- Right side wall of a benchtop chiller. It lets out warm air, about 180 m³/h shared with other walls, and stops a 12 mm test finger.
- Datum: floor, under the middle of the cabinet's front; x right, y back, z up. Outer face at x = 115.
- Base: underside z = 14, edge x = 113; M4 nuts at x = 106, y = 70, 222.5, 375.
- Fascia: back face y = 16, edge x = 94; 4.5 mm holes at x = 82, z = 326 and 529.
- Rear panel: front face y = 445; 4.5 mm holes at x = 96, z = 60, 260, 460.
- Deck: underside z = 539, skirt outside the wall; M3 screws at y = 26 and 419, z = 524.
- Switches sit in a recess behind the wall, 50 × 150 mm inside, centred at y = 62, z = 428.
- All screws are driven from outside.
- Wiped with 70 % ethanol. 2,000 a year.

The wall must join four neighbours and breathe, so I fold it from one 1 mm steel sheet, powder coated.

The front edge steps in at x = 95 and turns behind the fascia, which makes a stiff post. A 27 mm flange meets the rear panel and a 13 mm flange goes under the base. Five M4 and two M3 clinch nuts take the screws from fascia, rear panel and deck; the bottom flange has plain 4.5 mm holes.

The vents are 320 slots of 4 × 30 mm, about 37,000 mm² in all. Even if all the air left here it would move at only 1.3 m/s, and 4 mm stops the finger. One slot size suits a turret punch: one tool, one hit each. Webs of 3 mm remain between slots.

The switch window is 44 × 140 mm, smaller than the recess all round, so the recess's joint stays hidden. Cut edges are broken 0.2 mm for the hands.

CAD program (CadQuery, mm):

```python
"""Right panel."""

import cadquery as cq

HALF = 115
DEPTH = 445
SKIN, BASE_T = 1, 2.5  # sheet thicknesses
EDGE = 0.2  # the break that brushing the blanks gives the cut edges which a hand meets
CLINCH = {3: (4.2, 6.3, 1.5), 4: (5.4, 7.9, 2), 5: (6.4, 8.7, 2)}  # self-clinching nuts: hole, body, height
FOOT_H = 14
FLOOR = FOOT_H + BASE_T
POST_X, POST_DEPTH, PANEL_TOP = 95, 17, 537
POST_LAP = 20  # the posts' flange behind the fascia
REAR_LAP = 27
UNDER_LAP = 13
SLOT_W, SLOT_L, SLOT_ROW = 4, 30, 36
SIDE_VENTS = (7, SLOT_ROW, 40, 8)
SIDE_VENT_Z = 182
SWITCH_Y = 62
SWITCH_Z = 428
SWITCH_W = 44
SWITCH_H = 140
DECK_SCREW_Y = 26
DECK_SCREWS = [(y, 524) for y in (DECK_SCREW_Y, DEPTH - DECK_SCREW_Y)]
REAR_SCREWS = [(96, z) for z in (60, 260, 460)]
UNDER_SCREWS = [(106, y) for y in (70, DEPTH / 2, DEPTH - 70)]
FASCIA_SCREWS = [(82, z) for z in (326, 529)]  # behind the grille and the deck's rim

INNER, OUTER = SKIN, 2 * SKIN  # bend radii
BOTTOM = FLOOR + 0.5


def break_edges(faces):
    """A chamfer along each edge where a face of the sheet meets one of the cut sides among these faces."""
    return (
        faces.filter(lambda face: 2 * face.Area() < SKIN * face.outerWire().Length())
        .edges()
        .filter(lambda rim: rim.Length() > 1.2 * SKIN)
        .chamfer(EDGE)
    )


# side, with the post at the front and the flange at the rear
y = POST_DEPTH - SKIN
panel = (
    cq.Workplane("XY", origin=(0, 0, BOTTOM))
    .moveTo(POST_X - POST_LAP, y)
    .hLineTo(POST_X - INNER)
    .tangentArcPoint((INNER, -INNER))
    .vLineTo(OUTER)
    .tangentArcPoint((OUTER, -OUTER))
    .hLineTo(HALF - OUTER)
    .tangentArcPoint((OUTER, OUTER))
    .vLineTo(DEPTH - OUTER)
    .tangentArcPoint((-OUTER, OUTER))
    .hLineTo(HALF - REAR_LAP)
    .vLineTo(DEPTH - SKIN)
    .hLineTo(HALF - OUTER)
    .tangentArcPoint((INNER, -INNER))
    .vLineTo(OUTER)
    .tangentArcPoint((-INNER, -INNER))
    .hLineTo(POST_X + OUTER)
    .tangentArcPoint((-INNER, INNER))
    .vLineTo(y - INNER)
    .tangentArcPoint((-OUTER, OUTER))
    .hLineTo(POST_X - POST_LAP)
    .close()
    .extrude(PANEL_TOP - BOTTOM)
)

# window for the switches
window = (
    cq.Workplane("XY", origin=(HALF, SWITCH_Y, SWITCH_Z))
    .box(4 * SKIN, SWITCH_W, SWITCH_H)
    .edges("|X")
    .fillet(8)
)
panel = break_edges(panel.cut(window).faces())

# flange under the base, and the web that joins it to the side
under = (
    cq.Workplane("XZ", origin=(0, DEPTH - 2 * SKIN, 0))
    .moveTo(HALF - UNDER_LAP, FOOT_H - SKIN)
    .hLineTo(HALF - OUTER)
    .tangentArcPoint((OUTER, OUTER))
    .vLineTo(BOTTOM)
    .hLineTo(HALF - SKIN)
    .vLineTo(FOOT_H + INNER)
    .tangentArcPoint((-INNER, -INNER))
    .hLineTo(HALF - UNDER_LAP)
    .close()
    .extrude(DEPTH - 4 * SKIN)
)
under = break_edges(under.faces("not >Z"))
web = cq.Workplane("XY", origin=(HALF - SKIN, 2 * SKIN, BOTTOM)).box(
    SKIN, DEPTH - 4 * SKIN, FLOOR + 5 - BOTTOM, centered=False
)
panel = panel.union(web).union(under)

# screw holes, and holes for the self-clinching nuts
under_holes = cq.Workplane("XY", origin=(0, 0, FOOT_H - SKIN)).pushPoints(UNDER_SCREWS).circle(4.5 / 2).extrude(4)
fascia_holes = (
    cq.Workplane("XZ", origin=(0, POST_DEPTH, 0)).pushPoints(FASCIA_SCREWS).circle(CLINCH[4][0] / 2).extrude(BASE_T)
)
rear_holes = cq.Workplane("XZ", origin=(0, DEPTH, 0)).pushPoints(REAR_SCREWS).circle(CLINCH[4][0] / 2).extrude(BASE_T)
deck_holes = (
    cq.Workplane("YZ", origin=(HALF - SKIN, 0, 0)).pushPoints(DECK_SCREWS).circle(CLINCH[3][0] / 2).extrude(BASE_T)
)
panel = panel.cut(under_holes).cut(fascia_holes).cut(rear_holes).cut(deck_holes)

# a field of upright slots, their outer edges broken
slot = cq.Workplane("XY", origin=(0, 0, -EDGE)).slot2D(SLOT_L, SLOT_W, 90).extrude(-2 * SKIN)
flare = cq.Workplane("XY", origin=(0, 0, -EDGE)).slot2D(SLOT_L, SLOT_W, 90).extrude(SKIN, taper=-45)
vent = slot.union(flare).val()
vents = (
    cq.Workplane("YZ", origin=(HALF, DEPTH / 2, SIDE_VENT_Z))
    .rarray(*SIDE_VENTS)
    .eachpoint(lambda place: vent.moved(place), True)
)

result = panel.cut(vents)
```
